Fixed gear carrier and shaft end of a conveyor drum motor. Distances run outward from its joint with the stator casing.

- Casing: 116 mm outside, 96 mm bore, four M5 threads on 106 mm.
- Rotor bearing: 47 x 14 mm, from 11 mm inside the casing to 3 mm outward. The rotor's 16.8 mm pinion reaches 34.5 mm.
- Countershaft, 32.5 mm off axis: ball bearing 28 x 8 at 5.5 to 13.5 mm; needle bearing 32 x 20 at 36 to 56 mm. Its 52 mm gear, at 19.5 to 33.5 mm, has a 23.5 mm hub reaching 36.5 mm and enters sideways.
- Main bearing and seal race, 25 mm bore: 79 to 109 mm.
- Bracket slot, 20 mm wide: 109.5 to 134.5 mm.
- The drum turns round it at 59.5 mm radius, its ring gear from 58 mm outward.
- Reaction 164 N m; 500 N acts 35.5 mm from the bracket's centre.
- The countershaft must hang downward; fitters need to see which way.
- 600 yearly.

The drum's reaction leaves through the bracket slot, so shaft end and gear carrier are one casting, without a joint to slip. A full 19.9 mm square sees 164,000 / (0.208 x 19.9³) = 100 MPa, and its rounded corners add a little. Ductile iron bears that. Bending adds 500 x 35.5 / 1,534 = 12 MPa where the shaft is 25 mm thick.

The countershaft sits in a block 43 mm wide at its nose, which leaves 5.5 mm round the needle bearing. With 2° of draft it grows to 46 mm at the disc and still clears the drum by 3.8 mm. The countershaft seats widen toward the nose, so they can be bored in line from that end.

The gear stands 58.5 mm off the drum's axis, beyond any possible wall, so its 17.5 mm slot is open outward. A way cut 2.5 mm deep into the slot's wall lets the hub in.

An arrow engraved on the shaft's end points up when the countershaft hangs down.

The part in CadQuery (millimetres):

```python
"""Gear housing. The joint with the stator casing is z = 0, and outward is -Z; +Y, toward the countershaft, is down when mounted."""

from math import atan2, degrees, hypot
import cadquery as cq

FACE_WIDTH = 292
MARK_W, MARK_DEPTH = 2, 0.6  # engraved lines
MAIN_BORE = 25
MAIN_W = 15
DRIVE_D = 47
DRIVE_W = 14
REAR_D = 28
REAR_W = 8
NEEDLE_D = 32
NEEDLE_W = 20
RACE_D = 30
RACE_L = 15
SEAT_CLIP = (29.4, 1.2)
CLIP_PLAY = 0.1
CENTRING = 0.06
SLIDING = 0.1
NEEDLE_SEAT = NEEDLE_D - 0.03
M5_CLEAR = 5.5
MODULE_1 = 1
ROTOR_TEETH = 14
GEAR_TEETH = 51
OFFSET = MODULE_1 * (ROTOR_TEETH + GEAR_TEETH) / 2
GEAR_L = 17
SPACER_L = 6
REAR_Z = NEEDLE_W + GEAR_L + SPACER_L
NOSE, DISC_T, REGISTER_L, DRIVE_BOSS_D, DRIVE_BOSS_H, DRIVE_RELIEF = -56, 8.5, 3, 56, 11, 41
BODY_D, SLOT_FROM, SLOT_TO, SLOT_FLOOR, NEEDLE_STOP = 43, -34.5, -17, 5.5, 29
HUB_WAY_W, HUB_WAY_Z, HUB_WAY_R, HUB_WAY_FLOOR = 24, -37, 8, OFFSET + 7  # the gear's hub passes here on its way in
POCKET_D, POCKET_FLOOR, SPOT_FACE = 22, -37, (11, 1.6)
ARROW_TIP, ARROW_ENDS = (0, -8), [(0, 7.5), (-3.5, -4.5), (3.5, -4.5)]  # mounted arrow up, the gears dip in the oil
CASING_D = 116
CASING_BORE = 96
CASING_PCD = 106
MOTOR_SCREWS = 4
SQUARE = 20
SQUARE_L = 26
DRAFT = 2
X_FLANGE = FACE_WIDTH / 2
X_SQUARE = X_FLANGE + RACE_L
X_CASING = -52
X_PINION = X_CASING + NOSE - 0.5
REAR_SEAT = X_PINION + REAR_Z - X_CASING
FLATS = SQUARE - SLIDING


def turned(*corners):
    """Solid of revolution about Z. A corner is (diameter, z)."""
    outline = [(d / 2, z) for d, z in corners]
    return cq.Workplane("XZ").polyline(outline).close().revolve(360, (0, 0, 0), (0, 1, 0))


def engraved_line(start, end, z):
    (x0, y0), (x1, y1) = start, end
    return (
        cq.Workplane("XY", origin=((x0 + x1) / 2, (y0 + y1) / 2, z))
        .slot2D(hypot(x1 - x0, y1 - y0) + MARK_W, MARK_W, degrees(atan2(y1 - y0, x1 - x0)))
        .extrude(MARK_DEPTH)
    )


def square_waste(z):
    """What is milled off a shaft to leave its square."""
    return (
        cq.Workplane("XY", origin=(0, 0, z))
        .circle(MAIN_BORE)
        .rect(FLATS, FLATS)
        .extrude(SQUARE_L)
    )


def housing_body():
    """The disc, and the drafted block that carries the countershaft's seats."""
    length = -NOSE - DISC_T
    block = (
        cq.Workplane("XY", origin=(0, OFFSET / 2, NOSE))
        .slot2D(OFFSET + BODY_D, BODY_D, 90)
        .extrude(length, taper=-DRAFT)
    )
    disc = cq.Workplane("XY").circle(CASING_D / 2).extrude(-DISC_T)
    return (
        disc.union(block)
        .faces("|Z").faces("<Z[1]")
        .edges().filter(lambda e: e.Length() < CASING_D)
        .fillet(2)
    )


end, shoulder = -X_SQUARE - SQUARE_L - X_CASING, MAIN_W - X_FLANGE - X_CASING
floor, register = DRIVE_BOSS_H - DRIVE_W, CASING_BORE - CENTRING
boss_foot = cq.selectors.BoxSelector(
    (-DRIVE_BOSS_D / 2 - 1, -DRIVE_BOSS_D / 2 - 1, REGISTER_L - 0.1),
    (DRIVE_BOSS_D / 2 + 1, DRIVE_BOSS_D / 2 + 1, REGISTER_L + 0.1),
    boundingbox=True,
)
housing = turned(
    (0, end), (MAIN_BORE - SLIDING - 2, end), (MAIN_BORE - SLIDING, end + 1),
    (MAIN_BORE - SLIDING, end + SQUARE_L - 1), (MAIN_BORE, end + SQUARE_L),
    (MAIN_BORE, shoulder), (RACE_D, shoulder), (RACE_D, -DISC_T),
    (CASING_D, -DISC_T), (CASING_D, 0), (register, 0),
    (register, REGISTER_L - 0.5), (register - 1, REGISTER_L),
    (DRIVE_BOSS_D, REGISTER_L), (DRIVE_BOSS_D, DRIVE_BOSS_H - 0.5),
    (DRIVE_BOSS_D - 1, DRIVE_BOSS_H), (0, DRIVE_BOSS_H),
).edges(boss_foot).fillet(3)
housing = housing.union(housing_body())

housing = housing.cut(turned(
    (0, POCKET_FLOOR), (POCKET_D, POCKET_FLOOR), (POCKET_D, floor - 1), (DRIVE_RELIEF, floor - 1),
    (DRIVE_RELIEF, floor), (DRIVE_D, floor), (DRIVE_D, DRIVE_BOSS_H - 0.5), (DRIVE_D + 1, DRIVE_BOSS_H),
    (0, DRIVE_BOSS_H),
))

# the needle bearing is pressed against a shoulder
clip_from = REAR_SEAT - SEAT_CLIP[1] - CLIP_PLAY
housing = housing.cut(turned(
    (0, NOSE), (NEEDLE_SEAT + 1, NOSE), (NEEDLE_SEAT, NOSE + 0.5), (NEEDLE_SEAT, NOSE + NEEDLE_W),
    (NEEDLE_STOP, NOSE + NEEDLE_W), (NEEDLE_STOP, SLOT_TO), (REAR_D, SLOT_TO),
    (REAR_D, clip_from), (SEAT_CLIP[0], clip_from), (SEAT_CLIP[0], REAR_SEAT), (REAR_D, REAR_SEAT),
    (REAR_D, REAR_SEAT + REAR_W), (POCKET_D, REAR_SEAT + REAR_W), (POCKET_D, DRIVE_BOSS_H),
    (0, DRIVE_BOSS_H),
).translate((0, OFFSET, 0)))

housing = housing.cut(
    cq.Workplane("XY", origin=(0, SLOT_FLOOR + CASING_D / 2, SLOT_FROM))
    .box(CASING_D, CASING_D, SLOT_TO - SLOT_FROM, centered=(True, True, False))
)
housing = housing.cut(
    cq.Workplane("XZ", origin=(0, HUB_WAY_FLOOR, HUB_WAY_Z + HUB_WAY_R))
    .slot2D(HUB_WAY_W + 2 * HUB_WAY_R, 2 * HUB_WAY_R)
    .extrude(-BODY_D)
)

housing = housing.cut(square_waste(end))
for tail in ARROW_ENDS:
    housing = housing.cut(engraved_line(ARROW_TIP, tail, end))

housing = (
    housing.copyWorkplane(cq.Workplane("YX", origin=(0, 0, -DISC_T)))
    .polarArray(CASING_PCD / 2, 45, 360, MOTOR_SCREWS)
    .cboreHole(M5_CLEAR, SPOT_FACE[0], SPOT_FACE[1])
)

result = housing
```
